Inside a very short strain wave reducer, a flexible toothed cup meshes with a rigid gear at two opposite places and turns the output at 1/100 of input speed. Measure from the cup's open mouth.

- Rigid gear: 202 teeth, module 0.215, tip circle 43.06 mm, teeth from 0 to 5.5 mm.
- Wave bearing: 41.7 mm outside, from 0.2 to 5.2 mm. Its oval lifts the rim 0.215 mm at two ends.
- Output flange: flat face at 12.5 mm, eight M3 threads on 19.5 mm, four 2.5 mm dowels on 18 mm, first dowel midway between threads. A 25.5 mm clamp plate inside the cup centres it on the flange with an 11 mm spigot.
- Torque: 16 N m steady, 37 N m starting, 59 N m in rare shocks.
- Life: 1.2 billion flexes, in grease.
- The shop's finest hob is module 0.3, and it cuts nothing after its own hardening.
- 2,000 a year.

The wall must flex over a billion times and still carry torque within 12.5 mm of length. It is turned from 42CrMo4 sold at 30 to 34 HRC, because the shop could not cut teeth after hardening.

A ratio of 100 with 202 rigid teeth asks for 200 here. At module 0.215 they are too fine for the shop's hob. The wall hinges at the floor, so the mouth swings out furthest. The teeth drop 0.08 mm there, to lie nearly level from the mouth to the wave bearing's middle. Behind it they fall away, by 0.05 mm at 5 mm, so the front half bears most of the load. A pot broach cuts straight along the axis and can't follow the drop. A module 0.215 hob must be bought before the cup is made, and fed deeper toward the mouth. Their roots are fully rounded.

The barrel is 0.27 mm thick and the floor 0.18 mm, as the floor bends most. It thickens to 0.27 mm at the 25.5 mm boss and joins it with a 1 mm radius. Where that radius begins, starting torque gives 37/(2π × 0.01375² × 0.0002475) = 126 MPa. An even floor would see 173 MPa. Bending stress remains to be tested.

The boss is 2 mm thick, with holes for screws and dowels.

CAD program (CadQuery, mm):

```python
"""Flat 17 flexspline."""

import math
import cadquery as cq

CLEARANCE = {2: 2.4, 2.5: 2.9, 3: 3.4, 4: 4.5, 5: 5.5, 6: 6.6}  # ISO 273
PRESSURE_ANGLE = 25
TOOTH_DEPTH = 1.35
TOOTH_THINNING = 0.3
MOUTH_TAPER = 1.1  # toward the mouth the teeth drop a tenth more than the sprung cup flares

# The cup's open mouth lies on z = -25; the output lies toward +z
out_count = 8
mouth_z, teeth_z = -25, -19.5
boss_d, boss_z, floor_z, bore_d = 25.5, -12.5, -14.5, 11
web_root, web_taper, boss_blend = 0.27, 4, 1
boss_circle, boss_screw = 19.5, 3
dowel_circle, dowel_count, dowel_d = 18, 4, 2.5
cam_z = -24.8

teeth = 200  # the rigid gear has two more
module = 0.215
bore = 41.7  # of the flexspline, a sliding fit on the wave bearing
rim = 0.38  # metal under the teeth
wall = 0.27  # of the barrel
web = 0.18  # of the diaphragm, which is thinner because it bends most
width = 5  # of the wave bearing
length = floor_z - mouth_z  # from mouth to diaphragm
inset = cam_z - mouth_z  # from mouth to wave bearing
back_taper = 0.2  # behind the balls the teeth rise by this share of what the cup falls away

rise = module  # of the oval above its mean radius
balls_at = inset + width / 2  # from the mouth; the teeth have their nominal sizes there
flare = rise / (length - balls_at)  # slope of the sprung wall, which hinges at the diaphragm
root_d = bore + 2 * rim
tip_d = root_d + 2 * round(TOOTH_DEPTH * module, 2)
flank_d = tip_d - 2 * rise  # the rigid gear's tips reach down to it
barrel_d = bore + 2 * wall
shift = (root_d / module - teeth + 2.5) / 2
bend = 0.03 * bore  # radius between barrel and diaphragm


def lift(s):
    """How far the teeth lie outside their nominal place, s from the mouth. Sprung into mesh, they then lie nearly level from the mouth to the balls, and fall away behind them."""
    return flare * (s - balls_at) * (MOUTH_TAPER if s < balls_at else back_taper)


def tooth(d):
    """Thickness of a flexspline tooth at diameter d, over the balls. Its flank is the involute's chord."""
    foot, head = involute_tooth(flank_d), involute_tooth(tip_d)
    return foot + (head - foot) * (d - flank_d) / (tip_d - flank_d)


def involute_tooth(d):
    involute = lambda a: math.tan(a) - a
    angle, pitch_d = math.radians(PRESSURE_ANGLE), module * teeth
    at_pitch = module * (math.pi / 2 + 2 * shift * math.tan(angle) - TOOTH_THINNING)
    return d * (at_pitch / pitch_d + involute(angle) - involute(math.acos(pitch_d * math.cos(angle) / d)))


def half_section(outline):
    """Sketch for a revolve about z. Corners are (diameter, z), then a chamfer or a negative radius."""
    points = [(d / 2, z) for d, z, *_ in outline]
    section = cq.Sketch().polygon(points + points[:1])
    for d, z, edge in sorted((corner for corner in outline if len(corner) > 2), key=lambda corner: -corner[2]):
        section.reset().vertices(cq.selectors.NearestToPointSelector((d / 2, z, 0)))
        if edge > 0:
            section.chamfer(edge)
        else:
            section.fillet(-edge)
    return section.reset()


def tooth_gap():
    """One gap of a flexspline, on +x, over the balls: the foot of a flank, and its head beyond the tips."""

    def corner(d):
        angle = math.pi / teeth - tooth(d) / d
        return d / 2 * math.cos(angle), d / 2 * math.sin(angle)

    (low_x, low_y), (head_x, head_y) = corner(flank_d), corner(tip_d + module)
    lean = math.atan2(head_y - low_y, head_x - low_x)
    radius = (low_y - (low_x - root_d / 2) * math.tan(lean)) / math.tan(math.pi / 4 - lean / 2)
    return (root_d / 2 + radius * (1 - math.sin(lean)), radius * math.cos(lean)), (head_x, head_y)


# Outline from the mouth over the toothed rim, then round the diaphragm and the boss
mouth_tip_d = round(tip_d + 2 * lift(0), 2)
end_z = teeth_z - 0.5
band_end_z = end_z + 1.5 * (tip_d - barrel_d)
back_z = floor_z + web
cup_outline = [
    (bore, mouth_z, 0.15),
    (mouth_tip_d, mouth_z, 0.1),
    (tip_d, mouth_z + balls_at),
    (tip_d, end_z),
    (barrel_d, band_end_z),
    (barrel_d, back_z, -bend - wall),
    (boss_d + 2 * web_taper, back_z),
    (boss_d, floor_z + web_root, -boss_blend),
    (boss_d, boss_z, 0.2),
    (bore_d, boss_z, 0.2),
    (bore_d, floor_z, 0.2),
    (bore, floor_z, -bend),
]
cup = cq.Workplane("XZ").placeSketch(half_section(cup_outline)).revolve(360, (0, 0, 0), (0, 1, 0))

# Boss screw holes and dowel holes, chamfered at the mouth
boss_hole_d = CLEARANCE[boss_screw]
cup = (
    cup.copyWorkplane(cq.Workplane("XY", origin=(0, 0, boss_z)))
    .polarArray(boss_circle / 2, 180 / out_count, 360, out_count)
    .cskHole(boss_hole_d, boss_hole_d + 2 * 0.15, 90)
)
cup = (
    cup.copyWorkplane(cq.Workplane("XY", origin=(0, 0, boss_z)))
    .polarArray(dowel_circle / 2, 0, 360, dowel_count)
    .cskHole(dowel_d, dowel_d + 2 * 0.1, 90)
)

# The hob is fed deeper toward the mouth
(foot_x, foot_y), (head_x, head_y) = tooth_gap()
section = (
    cq.Workplane("XY", origin=(0, 0, mouth_z + balls_at))
    .moveTo(foot_x, -foot_y)
    .threePointArc((root_d / 2, 0), (foot_x, foot_y))
    .lineTo(head_x, head_y)
    .lineTo(head_x, -head_y)
    .close()
)
face = cq.Face.makeFromWires(section.val())
front, back = [
    cq.Solid.extrudeLinear(face, cq.Vector(lift(s), 0, s - balls_at))
    for s in (-0.5, band_end_z - mouth_z)
]
gap = front.fuse(back)
gaps = [gap.moved(cq.Location((0, 0, 0), (0, 0, 1), 360 * k / teeth)) for k in range(teeth)]

result = cup.cut(cq.Compound.makeCompound(gaps))
```
